A pair of splayed drone legs would spread in a hard landing, so a level brace ties them together with up to 415 N of pull; the front one of two also carries nearly all of a 3 kg equipment tray, at three times its weight. From the brace's middle, the axes of the 22.2 mm legs cross its line 214.3 mm out on each side, sloping 15 degrees from vertical, and clamps there grip a round bar of 19.05 mm up to 50 mm from the leg's axis, each with a level M4 bolt through it 35 mm from that axis. The tray is held by vertical M4 bolts 42 mm to each side of the middle; the place is muddy and wet, and 40,000 are needed a year.

Pull and a little bending ask for a plain tube, 19.05 mm with a 1.2 mm wall, in 6061-T6. The tray puts up to 44 N on each vertical bolt, 122 mm from the clamp, so the bending is 5.4 N m. At the bolt hole this gives about 28 MPa, and 415 N of pull adds 7 MPa. The wall is thus set more by handling and clamping than by strength.

The length is 398.6 mm, so each end stops 15 mm from the leg's axis. The sloping leg comes to within 14.1 mm at the edge of the tube, which means that a square saw cut clears it and no notch is needed.

The end holes lie 20 mm from the ends and run level. The two tray holes are turned a quarter turn from them. One jig drills all four at 4.5 mm, and black paint follows.

The part in FreeCAD (millimetres):

```python
"""Cross brace. Drawn along z from one end at z = 0; once fitted it lies level, with x vertical."""

import math
import FreeCAD as App
import Part
from FreeCAD import Vector

TUBE_WALL = 1.2
M4_CLEAR = 4.5
SPLAY = 15
TRACK_X = 266
SKID_Z = 22
SKID_D = 19.05
BRACE_Z = 215
TEE_STOP = 15
TEE_BOLT = 35
BRACE_X = TRACK_X - (BRACE_Z - SKID_Z) * math.tan(math.radians(SPLAY))
TRAY_BOLT_X = 42


def tube(d, length, cross_holes, hole_d):
    """A tube along z with holes right across it, along y."""
    piece = Part.makeCylinder(d / 2, length).cut(Part.makeCylinder(d / 2 - TUBE_WALL, length))
    return piece.cut([Part.makeCylinder(hole_d / 2, 2 * d, Vector(0, -d, z), Vector(0, 1, 0)) for z in cross_holes])


BRACE_L = 2 * (BRACE_X - TEE_STOP)
BRACE_HOLES = [TEE_BOLT - TEE_STOP, BRACE_L - TEE_BOLT + TEE_STOP]
BRACE_TRAY_HOLES = [BRACE_L / 2 - TRAY_BOLT_X, BRACE_L / 2 + TRAY_BOLT_X]

brace = tube(SKID_D, BRACE_L, BRACE_HOLES, M4_CLEAR)
brace = brace.cut([Part.makeCylinder(M4_CLEAR / 2, 2 * SKID_D, Vector(-SKID_D, 0, z), Vector(1, 0, 0)) for z in BRACE_TRAY_HOLES])

result = brace
Part.show(result)
```
